Please design the leaning upright beside the driver's seat of a small off-road vehicle. We need 24 a year, and one piece should serve left and right.

Datum: the centre of its foot, on the flat top of a 40 mm wide sill that runs fore and aft. Its head meets the underside of a 40 mm wide cross member, 687 mm higher and 215 mm further back. A 30 mm square cross tube butts against its inboard face, 20 mm inboard of the datum and 515 mm up.

Thin panels and a bar are held by M6 screws, reached only from outside. Along the upright from the datum they sit at 290 and 570 mm on the outboard face, 200 and 440 on the rear, and 463 on the front.

When the vehicle lies overturned, the cross member brings 2.2 kN vertically. Potholes bring 1.3 kN through the cross tube. Mud and washing are daily.

The upright leans 17.4 degrees, so a vertical load bends it. If nothing else steadied its head, 2.2 kN x 215 mm would give 473 N m at the foot.

Square tube, 40 x 40 x 3 in S355, has a section modulus of about 4,860 mm3 and sees 97 MPa. A 30 mm tube would see 190 MPa, which leaves less than a factor of two for a real tumble. The flat sides also give the sill, cross tube and panels plain faces to meet.

It is sawn 720 mm long with both ends at the same 17.4 degrees, so the cuts are parallel and need no notching. The screws can't be reached from inside, so each place has a 9 mm hole for an M6 rivet nut, with a shallow countersink that lets the nut's head lie flush. Both side faces are drilled at 290 and 570 mm. That makes left and right the same piece, at the price of two unused holes inboard. It is powder-coated with the welded frame.

Left open, the unused holes would let in mud and wash water. The welds close both ends, so without a drain water would stand about 270 mm deep over the foot, where the bending is greatest, and rust it from inside. An 8 mm drain hole therefore runs through both side faces, centred 10 mm up from the foot. That is just above the weld, and midway across the faces, where the bending from the lean puts no stress.

Some 5.5 mm of water can still stay below the drain. After coating, the bare inside is therefore sprayed with cavity wax through the unused holes, and the drain is left clear. Each unused hole then gets a push-in plastic plug, whose head covers the countersink. The plugs are bought, and aren't drawn in the model below.

The part in FreeCAD (millimetres):

```python
"""Pillar. The origin is the centre of its foot; z runs up along the leaning tube, and +x points out of its front face.

The lists of holes are named as for a level tube: top is the pillar's front face, under its rear, front and back its two sides.
"""

import math
import FreeCAD as App
import Part
from FreeCAD import Vector

BIG = 40
BOX_WALL = 3
BOX_R = 4
RAIL_Z = 215
DECK_Z = RAIL_Z + BIG / 2
PILLAR_FOOT_Y = 520
CAGE_CROSS_Y = 305
CAGE_CROSS_Z = 942
PILLAR_LEAN = math.degrees(math.atan2(PILLAR_FOOT_Y - CAGE_CROSS_Y, CAGE_CROSS_Z - BIG / 2 - DECK_Z))
RIVET_D = 9
RIVET_HEAD = 0.5
DOOR_BAR_UP = 495
FLAP_SCREWS, SIDE_SCREWS = (200, 440), (290, 570)  # up the pillar
DRAIN_D, DRAIN_Z = 8, 10  # plain, not tapped; just above the weld at the foot
X, Y, Z = Vector(1, 0, 0), Vector(0, 1, 0), Vector(0, 0, 1)


def cos(degrees):
    return math.cos(math.radians(degrees))


def tan(degrees):
    return math.tan(math.radians(degrees))


def mitre(bar, length, start, end):
    """Saws a bar that lies along z from 0 to length; the cuts lean along x by these angles."""
    reach = 40
    corners = [
        Vector(-reach, -reach, -reach * tan(start)),
        Vector(reach, -reach, reach * tan(start)),
        Vector(reach, -reach, length + reach * tan(end)),
        Vector(-reach, -reach, length - reach * tan(end)),
    ]
    profile = Part.Face(Part.makePolygon(corners + corners[:1]))
    return bar.common(profile.extrude(Y * (2 * reach)))


def rounded_bar(size, radius, start, length):
    """A square bar along z with rounded long edges."""
    bar = Part.makeBox(size, size, length, Vector(-size / 2, -size / 2, start))
    return bar.makeFillet(radius, [e for e in bar.Edges if e.BoundBox.ZLength > 1])


def box_tube(size, length, start=0, end=0):
    outside = rounded_bar(size, BOX_R, -size, length + 2 * size)
    inside = rounded_bar(size - 2 * BOX_WALL, BOX_R - BOX_WALL, -size, length + 2 * size)
    return mitre(outside.cut(inside), length, start, end)


PILLAR_L = (CAGE_CROSS_Z - BIG / 2 - DECK_Z) / cos(PILLAR_LEAN)
DOOR_TAB_SCREW = 32


def rivet_holes(shape, points, along):
    for point in points:
        head = Part.makeCone(RIVET_D / 2 + RIVET_HEAD, RIVET_D / 2, RIVET_HEAD, point, along)
        shank = Part.makeCylinder(RIVET_D / 2, BOX_WALL - RIVET_HEAD, point + along * RIVET_HEAD, along)
        shape = shape.cut(head.fuse(shank))
    return shape


size = BIG
length = PILLAR_L
top = [DOOR_BAR_UP - DOOR_TAB_SCREW]
front = SIDE_SCREWS
back = SIDE_SCREWS  # the two holes that come to lie inboard are plugged after coating
under = FLAP_SCREWS
lean = -PILLAR_LEAN

tube = box_tube(size, length, lean, lean)
for places, normal in ((top, X), (front, Y * -1), (back, Y), (under, X * -1)):
    tube = rivet_holes(tube, [normal * (size / 2) + Z * s for s in places], normal * -1)
tube = tube.cut(Part.makeCylinder(DRAIN_D / 2, size, Vector(0, -size / 2, DRAIN_Z), Y))  # drains the foot through both sides

result = tube
Part.show(result)
```
